Seven of these bars in each floor scrubber, 2,100 a year, carry the scrub deck and the squeegee as parallel linkages that swing up to 24° while they are raised and lowered. Each joins two pivots 190 mm apart: 10 mm shoulder screws with 16 mm heads, running in plastic bushes 12 mm outside and 9.5 mm long that are pressed into the bar, with 10 mm between the supporting plate and the screw's head. A parallel bar lies 67 mm above or below on the deck and 68 mm on the squeegee, the worst load is about 3.7 kN along the bar when the deck snags at one end, and everything gets wet with detergent.

A flat bar with two eyes is enough, because the load runs straight from pin to pin. I cut it by laser from 9.53 mm S235 plate. That thickness supports the whole 9.5 mm bush and leaves 0.47 mm of play in the 10 mm gap, or about 0.3 mm once both faces have their 0.08 mm of powder coat, so the bar swings freely without wobbling.

The ends have a radius of 14 mm round 12 mm holes. That leaves 8 mm of steel each side: 3,700 / (16 x 9.53) = 24 MPa. The width is therefore not set by strength. It gives the 16 mm screw head a broad face to run beside and keeps the outline one simple slot shape, well clear of the neighbouring bar.

The laser leaves the holes too rough for a pressed bush, so both are reamed. The bar is powder coated against the detergent, with both holes plugged: coat on their walls would make them about 0.16 mm too small and squeeze the bushes onto the screws.

The model, in CadQuery:

```python
"""Link."""

import cadquery as cq

HEAVY = 9.53
PIN_D = 10
LINK = 190
LINK_R = 14

result = (
    cq.Workplane("YZ")
    .center(LINK / 2, 0)
    .slot2D(LINK + 2 * LINK_R, 2 * LINK_R)
    .extrude(HEAVY)
    .cut(
        cq.Workplane("YZ")
        .pushPoints([(0, 0), (LINK, 0)])
        .circle((PIN_D + 2) / 2)
        .extrude(HEAVY)
    )
)
```
